- Short arm on the end of an inversion table's boom. It carries the foot tread and the toothed plates of the ankle clamp.
- Datum: where its axis crosses the boom's. The boom is 31.75 mm square tube; the arm rises from its front at 66.5 degrees to the boom's foot end.
- Tread: two M8 bolts cross the arm 89 and 123 mm from the datum, each in a 12.7 mm sleeve. The tread's two lugs straddle the arm with 32.35 mm between them, and its top lies 20 mm from the bolt line.
- Toothed plates: two, welded on the face opposite the tread, 61 to 129 mm from the datum and 21.4 mm over their outer faces.
- Gussets: two flat plates, 2.66 mm thick, welded to the sides of the arm and of the boom. They reach 65 mm along the arm from the datum.
- The outer end gets a push-in plug with a 12 mm skirt.
- Load: a 1,080 N user standing on the tread, or hanging head-down by the ankles. Hanging, the user pulls the clamp's front rod toward the boom's head end, up to 178 mm out from the boom's axis when the clamp is wide open, and the toothed plates pass this to the arm.
- 10,000 a year.

Everything here bolts or welds to flat faces, so I use rectangular tube: 31.75 mm across the lugs and 25.4 mm deep, with a 2 mm wall. The width leaves 0.3 mm of play at each lug, and matches the boom's, so the gussets lie flat on both. The depth leaves 7 mm between the arm and the tread.

It is S235, sawn with a 23.5 degree mitre that lies flat on the boom's face, then drilled in a jig, welded and painted. Two 13 mm cross holes take the bolt sleeves. They go through the side walls, near the middle of the depth, where bending stress is low.

The arm ends 142 mm from the datum, which leaves 12 mm beyond the last hole for the plug's skirt. The user's weight acts about 91 mm out from the boom: 98 Nm, or 63 MPa. Hanging, with the clamp wide open, it pulls 163 mm out from the boom's face: 176 Nm the other way, or 113 MPa. That is the worst case, and just under half of S235's 235 MPa yield.

The part in FreeCAD (millimetres):

```python
"""Foot tube."""

from math import radians, sin, tan

import FreeCAD as App
import Part
from FreeCAD import Vector

CORNER = 3
SLEEVE_HOLE = 13
BOOM = 31.75
BOOM_WALL = 2
FOOT_ANGLE = 66.5
FOOT_TUBE = 142
FOOT_HIGH = 25.4
LEVER_OUT = 95
FOOT_FROM = BOOM / 2 / sin(radians(FOOT_ANGLE))
TREAD_X = -11
TREAD_BOLTS = (-17, 17)
FOOT_HOLES = [(0, LEVER_OUT - TREAD_X + k) for k in TREAD_BOLTS]

w = FOOT_HIGH
h = BOOM
wall = BOOM_WALL
start = FOOT_FROM
end = FOOT_TUBE
mitre = FOOT_ANGLE - 90
corner = CORNER


def rounded_bar(width, depth, length, radius):
    bar = Part.makeBox(width, depth, length, Vector(-width / 2, -depth / 2, 0))
    upright = [e for e in bar.Edges if e.BoundBox.ZLength > length / 2]
    return bar.makeFillet(radius, upright)


bore = rounded_bar(w - 2 * wall, h - 2 * wall, end, corner - wall)

rise = w * tan(radians(mitre))
mitre_points = [(-w, start - rise), (w, start + rise), (w, -w), (-w, -w)]
mitre_wire = Part.makePolygon(
    [Vector(x, -h, z) for x, z in mitre_points + mitre_points[:1]]
)
mitre_cut = Part.Face(mitre_wire).extrude(Vector(0, 2 * h, 0))

cross_holes = [
    Part.makeCylinder(SLEEVE_HOLE / 2, 2 * h, Vector(x, -h, z), Vector(0, 1, 0))
    for x, z in FOOT_HOLES
]

result = rounded_bar(w, h, end, corner).cut(bore).cut(mitre_cut)
for hole in cross_holes:
    result = result.cut(hole)

Part.show(result)
```
